Something has to hold a small motor forward in its gearbox cradle, yet let a pupil take it out by hand. Work from the motor's flat back face, measuring forward.

The back is 20 x 15 mm with 1.6 mm corners, and a round boss 10 mm across stands 2 mm out of its middle. The 15 mm is across two flat sides. For 13.5 mm those flats are bare; after that the cradle covers them, and its surfaces are 17.2 mm apart. On each is a hook, 3.8 mm wide and 3 mm long, whose bearing face is 20.5 mm forward. Its lip leaves 0.9 mm underneath.

On one flat side two solder tags stand up, 5.5 mm either side of the middle, 2 to 4 mm from the back. Keep clear of them.

A few newtons on each side is enough. Indoor use; 4,000 a year.

The motor only needs a steady push, and it must come out by hand, so I make one elastic band in moulded TPU with an eye at each end. It is 0.8 mm thick and slips under the 0.9 mm lips.

Over the motor the legs are 8 mm wide. That passes between the solder tags with 1.5 mm to spare on each side. At the back the strap widens to 17 mm round a 10.4 mm hole for the boss, which also keeps it centred. At the hooks it widens to 11 mm, because the 3.6 x 4.8 mm eye takes out most of the middle.

Unstretched, each leg is 0.8 mm short over 20.5 mm, or 4%. On 6.4 mm² of soft TPU, at a stiffness of about 16 MPa, that pulls 4 N a leg. The strap's inside follows the cradle, then runs straight to the motor's back corners and close round them.

CAD program (OpenSCAD, mm):

```openscad
/*
Motor strap. Drawn unstretched: half of its stretch reaches into the hooks, and half into the end cap that it presses on.

The motor's flat back face lies at x = 52 and forward is -x; the motor's two flat sides face +z and -z.
*/

$fn = 96;
eps = 0.01;

CRADLE_END = 38.5;
CRADLE_HALF = 8.6;
HOOK_X = 31.5;
MOTOR_X = 27;
MOTOR_FLATS = 15;
CAN_L = 20;
CAP_L = 5;
TAIL_D = 10;
CAP_EDGE_R = 1.6;
STRAP_T = 0.8;
STRAP_START = 28.3;
STRAP_EYE_W = 11;
STRAP_LEG_W = 8;
STRAP_END_W = 17;
STRAP_EYE = [3.6, 4.8];
STRAP_SHOULDER = 3.6;
STRAP_NECK_X = [38, 41];
STRAP_STRETCH = 0.8;  // 4% of a leg, which then pulls the motor into its cradle with about 4 N
STRAP_EYE_X = HOOK_X + (STRAP_STRETCH + STRAP_EYE[0]) / 2;
STRAP_END_X = MOTOR_X + CAN_L + CAP_L - STRAP_STRETCH / 2;
STRAP_HOLE_D = TAIL_D + 0.4;
outer = CRADLE_HALF + STRAP_T;

// A whole outline from its half on +y.
module mirrored(half) {
    polygon(concat(half, [for (i = [len(half) - 1 : -1 : 0]) [half[i][0], -half[i][1]]]));
}

// The strap widens from its legs to the ring round the motor's tail.
function strap_half_width(z) =
    let (rise = (MOTOR_FLATS / 2 - abs(z)) / (MOTOR_FLATS / 2 - STRAP_SHOULDER))
    (STRAP_LEG_W + (STRAP_END_W - STRAP_LEG_W) * min(max(rise, 0), 1)) / 2;

// The line that the taut strap takes: along the cradle, straight to the end cap and close round its corners.
module strap_section(grow) {
    r = CAP_EDGE_R + grow;
    translate([STRAP_END_X + grow - CAN_L / 2, 0])
        offset(r = r)
            square([CAN_L - 2 * r, MOTOR_FLATS + 2 * grow - 2 * r], center = true);
    mirrored([
        [0, CRADLE_HALF + grow],
        [CRADLE_END, CRADLE_HALF + grow],
        [STRAP_END_X - CAP_EDGE_R, MOTOR_FLATS / 2 + grow]
    ]);
}

module keep() {
    heights = [-outer - 1, -MOTOR_FLATS / 2, -STRAP_SHOULDER, STRAP_SHOULDER, MOTOR_FLATS / 2, outer + 1];
    translate([STRAP_NECK_X[1], 0, 0])
        rotate([0, 90, 0])
            linear_extrude(STRAP_END_X)
                mirrored([for (z = heights) [z, strap_half_width(z)]]);
}

module eyes() {
    linear_extrude(2 * (outer + 1), center = true)
        mirrored([
            [STRAP_START, STRAP_EYE_W / 2 - 1],
            [STRAP_START + 1, STRAP_EYE_W / 2],
            [STRAP_NECK_X[0], STRAP_EYE_W / 2],
            [STRAP_NECK_X[1], STRAP_LEG_W / 2],
            [STRAP_NECK_X[1] + eps, STRAP_LEG_W / 2]
        ]);
}

module strap() {
    difference() {
        intersection() {
            rotate([90, 0, 0])
                linear_extrude(STRAP_END_W + 2 * eps, center = true)
                    difference() {
                        strap_section(STRAP_T);
                        strap_section(0);
                    }
            union() {
                keep();
                eyes();
            }
        }
        translate([STRAP_EYE_X, 0, 0])
            cube([STRAP_EYE[0], STRAP_EYE[1], 3 * outer], center = true);
        translate([STRAP_END_X - eps, 0, 0])
            rotate([0, 90, 0])
                cylinder(d = STRAP_HOLE_D, h = STRAP_T + 2 * eps);
    }
}

strap();
```
